Two sander tables, 300 and 242 mm long, have the same T-slot: 16 mm wide through a 3 mm lip, 21 mm wide below it, 6 mm deep in all, with 0.08 mm of paint on each flank. We need the bar that slides there by hand and guides a mitre head, which rests on the table.

Count along the slot from the head's pivot. The pivot pin has a 5.03 mm end that is pressed in. The clamp knob's M6 stud stands 42 mm behind it and ends 5.4 mm below the table's surface. The pointer's M4 screw is 75 mm behind. The fence's face is 12 mm ahead.

Tightening the knob draws bar and head together, and the gauge must still slide afterwards. Wood and metal dust gets into the slot. Quantity: 3,000 a year.

The slot sets the section, so I start from a cold-drawn T in S235. It only needs sawing, three holes, tumbling and zinc plating. Steel also suits the knob's thread, which has little more than 5 mm of depth.

The neck is 15.6 mm wide. Paint and zinc leave about 0.2 mm of play, and over the bar's 226 mm that is an error of some 0.05 degrees. The length still fits within the shorter table. Of it, 144 mm lie ahead of the pivot, so the bar is well guided before the fence reaches the table.

The top lies 0.2 mm below the table, so the head rests on the table. The foot is 20 mm wide and hangs 0.6 mm under the lips. When the knob lifts the bar by 0.2 mm against the head, about 0.3 mm remains after paint and the gauge slides on.

Behind the pivot the bar ends 7 mm past the pointer's screw.

The part in build123d (millimetres):

```python
"""Mitre bar."""

from math import radians, sin, tan
from build123d import *

SIDES = (-1, 1)
SLOT_W = 16
SLOT_T_W = 21
SLOT_DEPTH = 6
MITRE_SLOT_R = 42
BAR_ENDS, BAR_SINK, BAR_LIFT, MITRE_POINTER_Y = (-82, 144), 0.2, 0.6, -75  # lift: its play under the lips of the T-slot
BAR_PLAY = 0.4  # across the painted T-slot; paint and zinc take 0.14 to 0.26 of it
PIN_SEAT = 5


def closed(edges):
    """The face inside these edges, looking up."""
    face = Face(Wire(edges))
    return face if face.normal_at().Z > 0 else -face


def outline(*corners):
    """A polygon through corners (x, y), or (x, y, radius) where one is rounded."""
    points, runs = [Vector(c[:2]) for c in corners], []
    for i, (point, corner) in enumerate(zip(points, corners)):
        if len(corner) == 2:
            runs.append([point])
            continue
        a, b = ((points[(i + k) % len(points)] - point).normalized() for k in SIDES)
        half, r = radians(a.get_angle(b)) / 2, corner[2]
        runs.append([point + a * (r / tan(half)), point + (a + b).normalized() * (r / sin(half) - r), point + b * (r / tan(half))])
    edges = []
    for run, following in zip(runs, runs[1:] + runs[:1]):
        if len(run) == 3:
            edges.append(Edge.make_three_point_arc(*run))
        if (following[0] - run[-1]).length > 1e-6:
            edges.append(Edge.make_line(run[-1], following[0]))
    return closed(edges)


def facing(y):
    """Sketch plane (x, z) at y; it extrudes toward -y, the way that lies behind the pivot."""
    return Plane.XZ.offset(-y)


def mitre_bar_section():
    neck, foot, step = (SLOT_W - BAR_PLAY) / 2, SLOT_T_W / 2 - 0.5, -SLOT_DEPTH / 2 - BAR_LIFT
    half = [(foot, -SLOT_DEPTH), (foot, step), (neck, step), (neck, -BAR_SINK)]
    return half + [(-x, z) for x, z in half[::-1]]


with BuildPart() as bar:
    with BuildSketch(facing(BAR_ENDS[1])):
        add(outline(*mitre_bar_section()))
    extrude(amount=BAR_ENDS[1] - BAR_ENDS[0])
    for y, d in ((0, PIN_SEAT), (-MITRE_SLOT_R, 6), (MITRE_POINTER_Y, 4)):
        with Locations((0, y)):
            Hole(d / 2)

result = bar.part
```
